Each of the drone's four motor pods needs a seat for its upper motor, 800 a year in all. The seat lies flat on an 8 mm wide arm.

Positions from the motor axis, a along the arm and n across it:
- Motor: four M3 on a 19 mm circle, at 45° to the arm. The screw in its shaft end, head 6.8 mm across, should be reachable from below while the pod is off the arm.
- Arm: it supports you from a 9 to 13 on both sides. Beyond 13 it rises 3.5 mm in tabs, which should end flush with your top face.
- Four posts, M3, at a ±15.5, n ±15.5.
- A side brace fastens by M3 at a 0, n 21.5, on one side only.

The motor pulls up with 24 N and twists with 0.48 N m at its peak. Every gram out here slows the steering.

Everything but the tabs is a hole pattern, so a flat plate does the job. I rout it from 3.5 mm phenolic laminate: light, and level with the tabs.

Two notches 8.1 mm wide fit round the tabs. They take the motor's twist directly, about 15 N on each, and leave the four post screws to hold the 24 N of lift, 6 N apiece. A round cutter can't leave a sharp inside corner, so each notch has small relief circles where the square tabs seat.

The outline is 39 mm long and keeps more than 2 mm of material outside the post holes. Between the posts it draws in to save mass. On one side an ear reaches out to 25.5 mm for the brace, with 2.3 mm beyond its hole. The 8 mm centre opening passes a key to the shaft screw until the arm covers it.

The part in CadQuery (millimetres):

```python
"""Upper motor plate."""

from math import cos, radians
import cadquery as cq

PLATE_T = 3.5
CORNER = 1.1  # least inside radius of a routed outline
CLEAR = {2: 2.4, 2.2: 2.4, 2.5: 2.8, 3: 3.3, 4: 4.3}  # clearance holes by thread
NOTCH_W = 8.1
POD_A = 19.5
POD_N = 20
POD_WAIST = 14.5
POD_SCREW = 15.5
TAB_A = 13
EAR_N = 21.5
MOTOR_PCD = 19
MOTOR_OPEN = 8


def rounded(points, thickness, radius=CORNER):
    """A polygonal plate with round corners; a third number gives a corner its own radius."""
    body = cq.Workplane("XY").polyline([p[:2] for p in points]).close().extrude(thickness)
    radii = [p[2] if len(p) > 2 else radius for p in points]
    for size in sorted(set(radii) - {0}):
        spots = [cq.Vector(p[0], p[1], thickness / 2) for p, r in zip(points, radii) if r == size]
        body = (
            body.edges("|Z")
            .filter(lambda e: any((e.Center() - s).Length < 1e-4 for s in spots))
            .fillet(size)
        )
    return body


POD_SIDE = [(POD_A, POD_N - 2), (POD_A - 2, POD_N), (12, POD_N), (5, POD_WAIST), (-5, POD_WAIST), (-12, POD_N), (2 - POD_A, POD_N), (-POD_A, POD_N - 2)]


def across(side):
    """An outline from its half on +y."""
    return [*side, *[(p[0], -p[1], *p[2:]) for p in reversed(side)]]


ear = True

notch = [(-POD_A, NOTCH_W / 2, 0.5), (-TAB_A + 0.05, NOTCH_W / 2, 0)]
outline = across([*[(-p[0], *p[1:]) for p in reversed(notch)], *POD_SIDE, *notch])
if ear:  # for the side brace
    outline[5:7] = [(6.5, POD_WAIST + 1.2), (4, EAR_N + 4, 3), (-4, EAR_N + 4, 3), (-6.5, POD_WAIST + 1.2)]
bone = CORNER * cos(radians(45)) - 0.05

plate = (
    rounded(outline, PLATE_T)
    .moveTo(0, 0)
    .circle(MOTOR_OPEN / 2)
    .cutThruAll()
    .rarray(2 * (TAB_A + bone), NOTCH_W - 2 * bone, 2, 2)
    .circle(CORNER + 0.05)  # corner relief for the arm's tabs
    .cutThruAll()
    .rarray(2 * POD_SCREW, 2 * POD_SCREW, 2, 2)
    .circle(CLEAR[3] / 2)
    .cutThruAll()
    .moveTo(0, 0)
    .polarArray(MOTOR_PCD / 2, 45, 360, 4)
    .circle(CLEAR[3] / 2)
    .cutThruAll()
)
if ear:
    plate = plate.moveTo(0, EAR_N).circle(CLEAR[3] / 2).cutThruAll()

result = plate
```
